In a drone's parachute ejector, a spring throws the packed canopy out of a canister. This part pushes the canopy and must itself stay behind. Datum: its underside, on the canister's axis.

- Canister: 109 mm bore, 1.5 mm wall. Three slots, 10.8 mm wide, at 60, 180 and 300 degrees, end 51 mm above the datum.
- Travel: 45 mm.
- The spring bears on a metal stem whose head, 40.5 mm across, lies under the part. One M3 screw on the axis joins them.
- The push falls from 101 to 36 N. The stop at the end gives an estimated 490 N in all.
- Three 2.5 mm parachute cords pass down at radius 36 mm, at 30, 150 and 270 degrees.
- The canopy bag and this part share 71 mm of height under the lid.
- It must not tilt and jam.
- 12 a year.

Jamming is the main risk, so the part is a cup with a 30 mm skirt and not a plain disc. Its 108.2 mm diameter leaves 0.4 mm all round in the bore. The canopy bag sits inside the skirt, so the guide length costs no height.

At 12 a year I print it solid in PETG, floor down, so the lugs start on the bed and nothing needs support.

Three lugs, 10 mm wide and 6 mm high, run in the slots and stop the piston. With the foot of the lug on the datum, 51 mm of slot gives the 45 mm of travel. They stand out 3.5 mm, right through the canister's wall. At 490 N each lug takes 163 N over 60 mm², under 3 MPa. The blow also bends the skirt where it meets the floor, so its 1.5 mm wall thickens to 5 mm over the lowest 15 mm.

The floor is 3 mm thick, with six openings between spokes; the cords pass through three of them.

The model, in CadQuery:

```python
"""Piston."""

import cadquery as cq

ARMS = (30, 90, 150, 210, 270, 330)
BAYS = (0, 60, 120, 180, 240, 300)  # between the drone's rotor arms, which stand at the angles in ARMS
M3_LOOSE = 3.4
EJECTOR_SLOTS = BAYS[1::2]
PISTON_R = 54.1
PISTON_T = 3
PISTON_SKIRT = 30
SKIRT_WALL, SKIRT_ROOT, SKIRT_TAPER = 1.5, 5, 15  # the skirt thickens toward the floor, which bends it as the lugs strike their stops
LUG_W, LUG_H, LUG_OUT = 10, 6, 3.5
LOW = (True, True, False)

# between the spokes; the bridle goes through
window = cq.Workplane("XY").box(24, 22, PISTON_T, centered=LOW).edges("|Z").fillet(7)
windows = cq.Workplane("XY").polarArray(36, ARMS[0], 360, 6).eachpoint(lambda loc: window.val().moved(loc))

floor = cq.Workplane("XY").circle(PISTON_R).circle(M3_LOOSE / 2).extrude(PISTON_T)
for opening in windows.vals():
    floor = floor.cut(cq.Workplane(obj=opening))

inside = PISTON_R - SKIRT_WALL
skirt = (
    cq.Workplane("XZ")
    .polyline([
        (PISTON_R - SKIRT_ROOT, PISTON_T),
        (PISTON_R, PISTON_T),
        (PISTON_R, PISTON_SKIRT),
        (inside, PISTON_SKIRT),
        (inside, PISTON_T + SKIRT_TAPER),
    ])
    .close()
    .revolve(360, (0, 0), (0, 1))
    .faces(">Z")
    .edges(cq.selectors.RadiusNthSelector(-1))
    .chamfer(0.5)  # lead-in for the tube
)

lugs = (
    cq.Workplane("XY")
    .polarArray(PISTON_R + LUG_OUT / 2 - 0.5, EJECTOR_SLOTS[0], 360, 3)
    .box(LUG_OUT + 1, LUG_W, LUG_H, centered=LOW)
)

result = floor.union(skirt).union(lugs)
```
